- Closes the underside of a drone's hull at its end. The same piece must serve nose and tail.
- Datum: hull centre, x outward, z = 0 on the lower deck's top face.
- M4 standoffs end at z = -8, at x = 652, y = ±128.
- The main belly stops at x = 606; its outline must run on without a step. The rim is at z = 68, about 536 mm wide.
- A 50 mm arm tube, axis at z = 34, leaves each side near x = 622 at 70° to the hull's length. The piece goes on from below with the arms in place.
- Cooling air leaves through the end wall, behind a bonded 380 x 34 mm grille.
- Aerial socket with a 6.35 mm thread at x = 627, y = 60.
- At x = 677, y = -176: a 12 mm snap-in switch at the tail, a rangefinder's view at the nose.
- 20 a year, tooling money for a plug at most.

One shape for both ends means one trimming job and one spare. Every hole is therefore cut in every piece, and the 12.5 mm hole takes the switch at one end and the rangefinder's view at the other.

It is 2 mm ASA, vacuum-formed over the same plug as the main belly, so the facets line up at the joint. The creases are rounded, which the sheet needs to follow the plug. The piece runs from x = 606 to 711.

The arm notches, which the joint at x = 606 divides between this piece and the main belly, are 72 mm wide in all, 11 mm clear on each side of the tube, with their bottoms 4 mm below it. They are open at the rim, so the piece rises past the arms. The air outlet is cut from the rim too: 360 mm wide and 26 mm high, which leaves the grille 10 mm to bond on at each end. Two M4 screws hold the piece to the deck.

The model, in CadQuery:

```python
"""Belly end. Here z counts from the ground: the lower deck's top face, the brief's z = 0, is at LOWER_Z = 1078."""

import math
import cadquery as cq

CLEAR = {3: 3.4, 4: 4.5, 5: 5.5, 6: 6.6, 8: 9}
ROTOR_XY = 825
ARM_Z, ARM_ANGLE = 1112, 70
ROOT_X = -660
DECK_GAP = 68
LOWER_Z = ARM_Z - DECK_GAP / 2
BELLY_SCREWS, BELLY_STANDOFF = [(652, -128), (652, 128)], 8
SWITCH_AT, SWITCH_HOLE = (677, -176), 12.5
AERIAL_AT = (627, 60)
SKIN, SEAM, BELLY_HALF = 2, 0.1, 606
CREASE = 9
BELLY_Z = LOWER_Z - BELLY_STANDOFF - SKIN
BELLY_RINGS = [
    (BELLY_Z, [(365, 232), (520, 232), (575, 230), (655, 210), (697, 192)]),
    (1102, [(365, 264), (520, 257), (580, 255), (660, 244), (701, 197)]),
    (1146, [(380, 269), (520, 261), (596, 268), (686, 268), (711, 199)]),
]
ARM_NOTCH, ARM_NOTCH_Z = 72, 1083
INTAKE_W = 360
INTAKE_Z = 1120


def round_about(quarter):
    """A closed outline, symmetric about both axes, from its corners in the first quadrant."""
    half = [(x, -y) for x, y in quarter] + quarter[::-1]
    return half + [(-x, -y) for x, y in half]


def mitre(normals):
    """The step from a corner that leaves all its facets by 1."""
    move = cq.Vector()
    for _ in range(30):
        move += sum((n * (1 - move.dot(n)) for n in normals), cq.Vector()) * (1 / len(normals))
    return move


def blend(before, corner, after, wall):
    """The three poles of the curve that rounds a crease."""
    ways = [(p - corner).normalized() for p in (before, after)]
    reach = CREASE - wall / math.tan(ways[0].getAngle(ways[1]) / 2)
    return [corner + ways[0] * reach, corner, corner + ways[1] * reach]


def bezier(poles):
    return cq.Edge.makeBezier(list(poles))


def on_curve(poles, t):
    """The point at t on the curve with these three poles."""
    a, b, c = poles
    return a * (1 - t) ** 2 + b * (2 * t * (1 - t)) + c * t ** 2


def facet(rows):
    """The face with these rows of poles: ruled where it is straight one way, filled where two creases meet."""
    columns = list(zip(*rows))
    if len(rows) == 2:
        return cq.Face.makeRuledSurface(bezier(rows[0]), bezier(rows[1]))
    if len(columns) == 2:
        return cq.Face.makeRuledSurface(bezier(columns[0]), bezier(columns[1]))
    outline = [rows[0], columns[-1], rows[-1][::-1], columns[0][::-1]]
    steps = (0.25, 0.5, 0.75)
    inside = [on_curve([on_curve(row, u) for row in rows], v) for u in steps for v in steps]
    return cq.Face.makeNSidedSurface(cq.Wire.assembleEdges([bezier(p) for p in outline]).Edges(), inside)


def belly_body(wall):
    """The +x end of the belly's outer body or, with a wall, of the room in it: facets with rounded creases, carried on 10 past the rim."""
    (z0, floor), (z1, knee), (z2, rim) = BELLY_RINGS
    on = 10 / (z2 - z1)
    brim = [(x + (x - u) * on, y + (y - v) * on) for (x, y), (u, v) in zip(rim, knee)]
    rings = [[cq.Vector(x, y, z) for x, y in round_about(ring)] for z, ring in ((z0, floor), (z1, knee), (z2 + 10, brim))]
    count = len(rings[0])

    def corner(i, k):
        p = rings[i][k]
        along = (p - rings[i][k - 1], rings[i][(k + 1) % count] - p)
        normals = [(rings[j + 1][k] - rings[j][k]).cross(t).normalized() for j in (i - 1, i) if 0 <= j < 2 for t in along]
        move = mitre(normals + [cq.Vector(0, 0, 1)] * 2 * (i == 0)) * wall
        if i == 0:
            return p + cq.Vector(move.x, move.y, wall)
        if i == 1:
            return p + move
        return p + move - (p - rings[1][k]) * (move.z / (z2 + 10 - z1))

    rings = [[corner(i, k) for k in range(count)] for i in range(3)]
    rings = [[pole for k in range(count) for pole in blend(ring[k - 1], ring[k], ring[(k + 1) % count], wall)] for ring in rings]
    ribs = [blend(cq.Vector(0.6 * a.x, 0, a.z), a, b, wall) + blend(a, b, c, wall) + [c] for a, b, c in zip(*rings)]
    ribs = ribs[6:24]  # the six creases around the end
    ribs.append(ribs[0])

    def spans(poles):
        return [poles[k + a: k + b] for k in range(0, len(poles) - 1, 3) for a, b in ((0, 3), (2, 4))]

    facets = [facet(rows) for strip in spans(ribs) for rows in zip(*map(spans, strip))]
    caps = [
        cq.Face.makeFromWires(cq.Wire.assembleEdges([bezier([rib[end] for rib in strip]) for strip in spans(ribs)]))
        for end in (0, -1)
    ]
    return cq.Workplane(obj=cq.Solid.makeSolid(cq.Shell.makeShell(facets + caps)))


BELLY_HOLES = [(CLEAR[4], BELLY_SCREWS), (SWITCH_HOLE, [SWITCH_AT]), (CLEAR[6], [AERIAL_AT])]
NOTCH_X, NOTCH_LENGTH = ROOT_X + 60, 140
RIM_Z, RIM = BELLY_RINGS[-1]

# the skin, from the seam to the end and up to the rim
end = (
    belly_body(0)
    .intersect(
        cq.Workplane("XY", origin=(BELLY_HALF + 2 * SEAM, 0, BELLY_Z - 10))
        .box(200, 700, RIM_Z - BELLY_Z + 10, centered=(False, True, False))
    )
    .cut(belly_body(SKIN))
)

# notches for the arms
a = math.radians(ARM_ANGLE)
for sy in (-1, 1):
    arm = cq.Plane((ROTOR_XY, sy * ROTOR_XY, ARM_NOTCH_Z), (math.cos(a), sy * math.sin(a), 0), (0, 0, 1))
    end = end.cut(
        cq.Workplane(arm).center(NOTCH_X, 0).box(NOTCH_LENGTH, ARM_NOTCH, DECK_GAP + 10, centered=(True, True, False))
    )

# intake
end = end.cut(
    cq.Workplane("XY", origin=(RIM[-1][0], 0, INTAKE_Z)).box(40, INTAKE_W, DECK_GAP, centered=(True, True, False))
)

# holes in the floor
for d, places in BELLY_HOLES:
    end = end.cut(cq.Workplane("XY", origin=(0, 0, BELLY_Z)).pushPoints(places).circle(d / 2).extrude(SKIN))

result = end
```
